- Retains a polyethylene track sprocket on its hub, on the outboard side.
- The sprocket is 217 mm across and 34 mm thick. Six steel sleeves of the same length, 12 mm outside and 8.5 mm inside, stand in it on a 78 mm circle.
- Six M8 cap screws with 13 mm heads pass through this part and the sleeves into a 100 mm hub flange behind.
- The hub's 55 mm boss sticks out through the middle.
- Sideways push from the belt: about 900 N, half of a 370 kg rover's downhill pull on a 30 degree side slope.
- Free room: 150 mm diameter, 20 mm outward with the screw heads.
- Wet, muddy, gritty. 40 a year.

Screw heads 13 mm across would bear on the 12 mm sleeves and barely overlap the plastic, which could then walk outward. A flat ring over all six spots stops that: it rests on the sleeve ends and overlaps the sprocket's face. The side push is 900 / 6 = 150 N a screw, but it comes in at the sprocket's rim, 109 mm from the axis, and tips the sprocket too. That adds 900 x 109 / (3 x 39) = 840 N at the worst screw, about 990 N in all. The ring's edge stands 4.5 mm outside the screw head; on a strip 22 mm wide, 3.04 mm thick, that bends it to 990 x 4.5 / (22 x 3.04² / 6) = 130 MPa. Mild steel yields at 235 MPa, so 3 mm is enough.

A flat shape with holes is a laser job, with zinc plating against the wet. The outside is 100 mm, the same as the flange behind, so the plastic is backed equally on both faces.

The bore is 56 mm and clears the boss by 0.5 mm all round; the screws do the locating. The 9 mm holes are smaller than the 12 mm sleeves, which leaves steel on steel under the clamp load. The metal beside each hole is 6.5 mm wide both inward and outward.

CAD program (CadQuery, mm):

```python
"""Sprocket ring."""

import cadquery as cq

MEDIUM = 3.04
CLEAR = {3: 3.4, 4: 4.5, 5: 5.5, 6: 6.6, 8: 9, 10: 11, 12: 13.5, 16: 17.5}
HUB_D = 100
HUB_BOSS_D = 55
HUB_PCD = 78

result = (
    cq.Workplane("XY")
    .circle(HUB_D / 2)
    .circle(HUB_BOSS_D / 2 + 0.5)
    .extrude(MEDIUM)
    .faces(">Z")
    .workplane(origin=(0, 0, MEDIUM))
    .polarArray(HUB_PCD / 2, 30, 360, 6)
    .hole(CLEAR[8])
)
```
